Air must not leak between a small loudspeaker and the metal panel that it is screwed to, or the closed box behind loses its bass and the joint buzzes. Please design the seal.

From the speaker's axis: the panel has a round opening of 48 mm. The speaker's sheet-metal flange is 52 mm wide with four lobes, and measures 66.2 mm across opposite lobes. Four 2.9 mm screws at 42 x 42 mm centres pass through flange, seal and panel. A foam ring with a bore of 72 mm is stuck to the same panel, round the flange, and must lie flat.

The speaker is rated 5 W and works indoors, between 5 and 35 °C. Each robot has two speakers, so we need 2,000 seals a year.

Screws hold the flange at only four points, and the thin sheet between them won't lie flat on the panel. A soft layer has to fill what remains, so the seal is a flat ring of EPDM rubber, which keeps its spring under lasting pressure.

It is 1 mm thick and is pressed to about 0.8 mm. That is a fifth of its thickness: enough to close the gap, without bowing the flange between the screws.

The bore is 48 mm, flush with the panel's opening. The outside is a plain circle of 69 mm instead of a copy of the lobed flange. It covers the lobes by 1.4 mm and stays 1.5 mm inside the foam ring. The four holes are 3 mm, close round the screws, so little air can pass there. Die cutting makes the whole outline in one stroke.

CAD program (CadQuery, mm):

```python
"""Flange seal."""

import cadquery as cq

SPEAKER_CUT = 48
SPEAKER_PITCH = 42
FLANGE_SEAL_D = 69
FLANGE_SEAL_HOLE = 3
FLANGE_SEAL_T = 1

result = (
    cq.Workplane("XY")
    .circle(FLANGE_SEAL_D / 2)
    .circle(SPEAKER_CUT / 2)
    .extrude(FLANGE_SEAL_T)
    .faces(">Z")
    .workplane(origin=(0, 0, FLANGE_SEAL_T))
    .rarray(SPEAKER_PITCH, SPEAKER_PITCH, 2, 2)
    .hole(FLANGE_SEAL_HOLE)
)
```
